- Insulates one end of a stator core and shapes the coil heads there; the same part must serve both ends.
- Datum: core end face. Core: 46.1 mm outside, 25 mm bore, nine teeth 4 mm wide, slot floors 20.4 mm out, slot mouths 2.2 mm wide between tooth tips whose backs are 13.5 mm out. In its last 3.2 mm the slots are 0.9 mm wider all round and the teeth have no tips.
- Coils: 0.335 mm wire, wound tightly round each tooth from 13.95 to 19.75 mm out, heads 3 mm high.
- Slot papers, 0.2 mm thick with 0.05 mm play, end at the core face and must not creep out.
- Slot wedges of the same 0.2 mm paper are pushed in lengthways after winding. Their brims lie 13.75 to 13.95 mm out, against the coils, and they end 4 mm past the core.
- Housing, rear end: 44.4 mm bore round the plate, with a 4 mm notch 20.9 mm out, in line with a tooth, to set the core's angle. From 4.75 mm past the core, the rear housing's pilot, 43 mm inside and narrowing by 4° a side; from 7.25 mm past it, that housing's bearing hub, 27.6 mm across.
- Housing, front end: 46 mm bore; the front shield begins 7.3 mm past the core.
- Rotor 24.2 mm across.
- 320 V; 3 mm from wire to bare metal. 155 °C.
- 6,000 a year.

Thin walls, 155 °C and 320 V point to PPS-GF40, injection moulded in a plain two-plate mould.

Nine skirts reach 3 mm into the widened slots, so bare iron starts that far from the end. They taper from 0.85 to 0.8 mm to find their way in. The plate is 1.2 mm thick and overhangs the slot walls by 0.25 mm; that ledge traps the papers. Its edges are rounded 1 mm where the wire bends over each tooth.

Coil heads end 4.2 mm above the core. An outer rim 6.5 mm high screens them from the housing, and posts 5.2 mm high, 7.4 wide and 1 thick hold them back from the rotor.

A 3.8 mm ear on one tooth's line enters the housing's notch. It stays within 22.8 mm of the axis, inside the core's outline, so it does no harm at the end where it isn't used.

The model, in build123d:

```python
"""End insulator. Its plate overhangs the slots by a liner's thickness: that ledge traps the liners, and the wire runs off it flush."""

from math import cos, radians, sin, sqrt, tan
from build123d import *

NOTCH_R = 20.9
EAR_D = 3.8
TEETH = 9
STATOR_BORE_D = 25
TOOTH_W, TOOTH_TIP, SLOT_FLOOR_R = 4, 13.5, 20.4
SLOT_MOUTH, SLOT_R, LIP_R = 2.2, 0.5, 0.3
LINER_T = 0.2
LINER_PLAY = 0.05
LINED = LINER_T + LINER_PLAY
SKIRT_T, SKIRT_ROOT_T, SKIRT_L = 0.8, 0.85, 3
SKIRT_ROOM = SKIRT_ROOT_T + LINER_PLAY
INSULATOR_D, INSULATOR_T, PAD_R = 43.8, 1.2, 1
RIM_INSIDE_D, RIM_D, RIM_H, RIM_DRAFT = 40.4, 42.1, 6.5, 0.5
POST_W, POST_T, POST_H, POST_R, POST_DRAFT = 7.4, 1, 5.2, 0.4, 1
COIL_OUTSIDE = 19.75


def slope(angle):
    return tan(radians(angle))


def half_section(points):
    """A closed outline of (radius, length) points, to be revolved about Y."""
    with BuildSketch(mode=Mode.PRIVATE) as outline:
        with BuildLine():
            Polyline(points, close=True)
        make_face()
    return outline.sketch


def upright_section(points):
    """The same, of (radius, height) points, to be revolved about Z."""
    return Plane.XZ * half_section(points)


HALF_PITCH = 180 / TEETH


def beside_slot(along, off):
    """A point given along and off the middle of a tooth, as seen from the next slot, which lies on +x."""
    c, s = cos(radians(HALF_PITCH)), sin(radians(HALF_PITCH))
    return along * c + off * s, off * c - along * s


def tip_corner(tip, half_gap):
    """Where a line across the tooth at tip meets a line that runs half_gap beside the slot's middle."""
    return beside_slot(tip, tip * slope(HALF_PITCH) - half_gap / cos(radians(HALF_PITCH)))


def mirrored(side):
    """One side of a slot's outline, and then the other."""
    return side + [(x, -y) for x, y in side[::-1] if y]


def slot_corners(inset, start):
    """A slot's outline, inset from the iron, from one side of its mouth at start round to the other."""
    tip, flank, floor, mouth = TOOTH_TIP + inset, TOOTH_W / 2 + inset, SLOT_FLOOR_R - inset, SLOT_MOUTH / 2 - inset
    return mirrored([(start, -mouth), tip_corner(tip, mouth), beside_slot(tip, flank), beside_slot(sqrt(floor**2 - flank**2), flank), (floor, 0)])


def slot_outline(inset=0):
    inside, mouth = STATOR_BORE_D / 2 - 1, SLOT_MOUTH / 2 - inset
    with BuildSketch(mode=Mode.PRIVATE) as slot:
        Polygon(*slot_corners(inset, inside), align=None)
        fillet([v for v in slot.vertices() if v.X > inside + 1 and abs(abs(v.Y) - mouth) < 0.01], LIP_R + inset)
        fillet([v for v in slot.vertices() if abs(v.Y) > SLOT_MOUTH or v.X > SLOT_FLOOR_R - 1], SLOT_R - inset)
    return slot.sketch


def end_slot_outline(room=SKIRT_ROOM):
    """The slot at the stack's ends: wider all round, and between teeth without tips."""
    inside = STATOR_BORE_D / 2 - 1
    with BuildSketch(mode=Mode.PRIVATE) as slot:
        Polygon(*mirrored([beside_slot(inside, TOOTH_W / 2), *slot_corners(0, inside)[3:5]]), align=None)
        fillet([v for v in slot.vertices() if v.X > TOOTH_TIP], SLOT_R)
        offset(amount=room)
    return slot.sketch


def toothed_ring(outside_d, slot):
    with BuildSketch(mode=Mode.PRIVATE) as ring:
        Circle(outside_d / 2)
        Circle(STATOR_BORE_D / 2, mode=Mode.SUBTRACT)
        with PolarLocations(0, TEETH, HALF_PITCH):
            add(slot, mode=Mode.SUBTRACT)
    return ring.sketch


def skirt():
    """The wall that goes down into one slot; it tapers to find its way in."""
    with BuildPart(mode=Mode.PRIVATE) as wall:
        for z, t in ((0, SKIRT_ROOT_T), (-SKIRT_L, SKIRT_T)):
            with BuildSketch(Plane.XY.offset(z)):
                add(end_slot_outline(t))
        loft(ruled=True)
        extrude(slot_outline(), SKIRT_L, dir=(0, 0, -1), mode=Mode.SUBTRACT)
        Cylinder(STATOR_BORE_D / 2 + LINER_PLAY, 3 * SKIRT_L, mode=Mode.SUBTRACT)
    return wall.part


def pad_corners():
    """What rounds the two edges of a tooth's pad, over which the wire bends."""
    start = TOOTH_TIP + LINED
    with BuildPart(mode=Mode.PRIVATE) as corners:
        with BuildSketch(Plane.YZ.offset(start)):
            with Locations((0, INSULATOR_T)):
                Rectangle(TOOTH_W + 2 * LINED + 2 * SLOT_R, 2 * PAD_R)
            with Locations((0, INSULATOR_T - 2 * PAD_R)):
                RectangleRounded(TOOTH_W + 2 * LINED, 4 * PAD_R, PAD_R, mode=Mode.SUBTRACT)
        extrude(amount=COIL_OUTSIDE + LINER_PLAY - start)
    return corners.part


lean = (RIM_H - INSULATOR_T) * slope(RIM_DRAFT)
with BuildPart() as insulator:
    with BuildSketch():
        add(toothed_ring(INSULATOR_D, slot_outline(LINED)))
        with Locations((NOTCH_R, 0)):
            Circle(EAR_D / 2)
    extrude(amount=INSULATOR_T)
    with PolarLocations(0, TEETH):
        add(pad_corners(), mode=Mode.SUBTRACT)
    with PolarLocations(0, TEETH, HALF_PITCH):
        add(skirt())
    # Rim and posts keep the coil heads in, and screen them from the housing and the rotor
    revolve(upright_section([(RIM_INSIDE_D / 2, INSULATOR_T), (RIM_D / 2, INSULATOR_T), (RIM_D / 2 - lean, RIM_H), (RIM_INSIDE_D / 2 + lean, RIM_H)]), Axis.Z)
    with BuildSketch(Plane.XY.offset(INSULATOR_T)):
        with PolarLocations(TOOTH_TIP + LINED - POST_T / 2, TEETH):
            RectangleRounded(POST_T, POST_W, POST_R)
    extrude(amount=POST_H - INSULATOR_T, taper=POST_DRAFT)

result = insulator.part
```
